- Job: press the rim of a 200 mm wafer (0.725 mm thick or thinned, notch 1.0 mm deep) onto a flat 200 mm table while it is brushed and rinsed.
- Datum: table axis; heights from the wafer's upper face.
- Mounting: three sprung rods at 120°, each pulling down 20 N, with 0.2 mm side play. Each takes two M3 countersunk screws from above, at radii 117 and 124.5 mm, heads flush.
- Wafers arrive up to 0.3 mm off axis and must be centred. Drag on them: 10 N.
- Touch the wafer only outside radius 98 mm; cover it only outside radius 90 mm.
- Height: 3 mm at most. Mass: 160 g at most.
- Rinse water must flush any overhang, and the wafer must stay down when the ring lifts.
- Deionised water, silicon fines, 15 to 40 °C; no metal contamination.
- 300 a year.

Fines would wear through coated metal, and a plastic ring would bend away between the rods, so this is alumina. It is pressed, machined before firing, fired, then ground. A full flange out to the screws would be too heavy; a 222 mm band with three ears, 3 mm thick, weighs 138 g.

The pocket underneath is 200.5 mm at the land, too tight for a wafer 0.3 mm off, so its wall flares to 201.1 mm. The land starts at radius 98.5 mm. Inside it the lip is relieved by 0.2 mm, and 120 holes of 1 mm let in rinse water, then air to break the film.

Firing strays by 1%, almost 1 mm at the vent circle, so those holes keep 1 mm from land and bevel. The screw holes would miss by 1.2 mm, so they are drilled after firing. The bore's bevel lies at 30°; at 45° its 3 mm width would cut right through the lip.

The part in build123d (millimetres):

```python
"""Flange ring. Z = 0 is its underside, 0.5 mm below the wafer's upper face."""

from math import radians, tan
from build123d import *

WAFER_D = 200
OUTER_D = 222
BORE_D = 185
THICK = 3
BEVEL_WIDE = 3
BEVEL_ANGLE = 30  # from the upper face
RIM_BREAK = 0.5  # round the outline, wide enough to outlast grinding a warped blank
EDGE_BREAK = 0.2  # under the bore and the screw holes
EARS = 3
EAR_START = -90
EAR_WIDE = 23.5
EAR_REACH = 138
EAR_CORNER_R = 7
EAR_ROOT_R = 7
SCREW_CIRCLES = (234, 249)
SCREW_HOLE_D = 4
SINK_D = 6.4
SINK_ANGLE = 90
VENT_HOLES = 120
VENT_CIRCLE = 194  # midway between bevel and land, clear of both if firing strays by 1%
VENT_D = 1
POCKET_D = WAFER_D + 0.5  # at the clamping land
POCKET_DEEP = 0.5
FLARE_ANGLE = 30  # from the axis
POCKET_CORNER_R = 0.2
LAND_D = 197
RELIEF_DEEP = 0.2
LIP_Z = POCKET_DEEP + RELIEF_DEEP


def pocket_profile(stock=0, lip_stock=0):
    """Radius and height from the pocket's mouth, up its wall and along the clamping land."""
    land = POCKET_DEEP - lip_stock
    mouth = POCKET_D / 2 + (land + stock) * tan(radians(FLARE_ANGLE))
    return [(mouth, -stock), (POCKET_D / 2, land), (LAND_D / 2, land)]


def lip_profile(stock=0, lip_stock=0):
    """Radius and height round the lip: relief, edge break, bore, bevel."""
    r, under, edge = BORE_D / 2 - stock, LIP_Z - lip_stock, EDGE_BREAK + lip_stock
    slope = tan(radians(BEVEL_ANGLE))
    foot = THICK + lip_stock - (BEVEL_WIDE + stock) * slope
    return [(LAND_D / 2 - RELIEF_DEEP, under), (r + edge, under), (r, under + edge),
            (r, foot), (r + (THICK + stock - foot) / slope, THICK + stock)]


def ring_body(stock=0, lip_stock=0):
    """The ring without its screw holes; stock lies on both faces and in the bore, lip_stock on pocket and bevel."""
    with BuildPart() as body:
        # Band and ears
        with BuildSketch(Plane.XY.offset(-stock)) as outline:
            Circle(OUTER_D / 2)
            with PolarLocations(EAR_REACH / 2, EARS, EAR_START):
                Rectangle(EAR_REACH, EAR_WIDE)
            fillet(outline.vertices().group_by(SortBy.DISTANCE)[0], EAR_ROOT_R)
            fillet(outline.vertices().group_by(SortBy.DISTANCE)[-1], EAR_CORNER_R)
        extrude(amount=THICK + 2 * stock)
        chamfer(body.edges().filter_by(Plane.XY), RIM_BREAK + stock)

        # Bevelled bore; under it the wafer pocket
        with BuildSketch(Plane.XZ) as bore:
            Polygon((0, -stock), *pocket_profile(stock, lip_stock), *lip_profile(stock, lip_stock),
                    (0, THICK + stock), align=None)
            fillet(bore.vertices().sort_by(Axis.X)[-2], POCKET_CORNER_R)
        revolve(axis=Axis.Z, mode=Mode.SUBTRACT)

        # Vent holes
        with Locations((0, 0, THICK + stock)), PolarLocations(VENT_CIRCLE / 2, VENT_HOLES, EAR_START):
            Hole(VENT_D / 2)
    return body.part


with BuildPart() as ring:
    add(ring_body())

    # Screw holes
    for circle in SCREW_CIRCLES:
        with Locations((0, 0, THICK)), PolarLocations(circle / 2, EARS, EAR_START):
            CounterSinkHole(SCREW_HOLE_D / 2, SINK_D / 2, counter_sink_angle=SINK_ANGLE)
        chamfer(ring.edges(Select.LAST).group_by(Axis.Z)[0], EDGE_BREAK)

result = ring.part
```
